A sliding side deck on an orchard platform has floor plates carried by members that run inward from its edge beam. Take the beam's inner face as datum. The member is fixed there, and a tie bar closes its other end at 550 mm. The floor lies on top, held by 4.8 mm tapping screws at 60 and 500 mm. The free end isn't held up until it sinks onto a rest whose top is 62 mm below the floor's underside. One spot may carry 2 kN, two people close together. After welding the deck is galvanised and stays outdoors. With ten in each machine, 250 are needed a year.

Until it touches the rest, this member is a cantilever, and that settles the section. I take S355 tube, 30 × 60 × 2 mm, on edge: as deep as the rest allows, with a 2 mm gap, so the deck slides freely over the rest when nobody stands on it.

The worst place for 2 kN is about 400 mm out, where the end just reaches the rest. The weakest section, at the drain hole near the root, then sees 0.75 kN·m on 4.1 cm³, or 183 MPa. Further out, the rest takes its share.

It is sawn square to 550 mm. Two 3.8 mm pilot holes in the top wall take the floor's screws. Both ends are shut by neighbours, so two 11 mm holes in the bottom wall, 25 mm from each end, let zinc and air through and later drain the tube. A jig places all four.

CAD program (OpenSCAD, mm):

```openscad
// Joist.

$fn = 96;

JOIST_TUBE = [30, 60, 2];
VENT = 11;  // drain holes for the zinc bath
VENT_IN = 25;
TAPPING_PILOT = 3.8;
JOIST_L = 550;
JOIST_SCREWS = [60, 500];
eps = 1;

module oblong(w, h, r) {
    offset(r = r)
        square([w - 2 * r, h - 2 * r], center = true);
}

// Cold-formed hollow section, EN 10219.
module hollow(w, h, wall) {
    difference() {
        oblong(w, h, 2 * wall);
        oblong(w - 2 * wall, h - 2 * wall, wall);
    }
}

// Holes through the wall of a tube that lies at that y.
module wall_holes(y, zs, d) {
    for (z = zs)
        translate([0, y, z])
            rotate([90, 0, 0])
                cylinder(d = d, h = 2 * (JOIST_TUBE[2] + eps), center = true);
}

difference() {
    linear_extrude(height = JOIST_L)
        hollow(JOIST_TUBE[0], JOIST_TUBE[1], JOIST_TUBE[2]);
    wall_holes(JOIST_TUBE[1] / 2, JOIST_SCREWS, TAPPING_PILOT);
    wall_holes(-JOIST_TUBE[1] / 2, [VENT_IN, JOIST_L - VENT_IN], VENT);
}
```
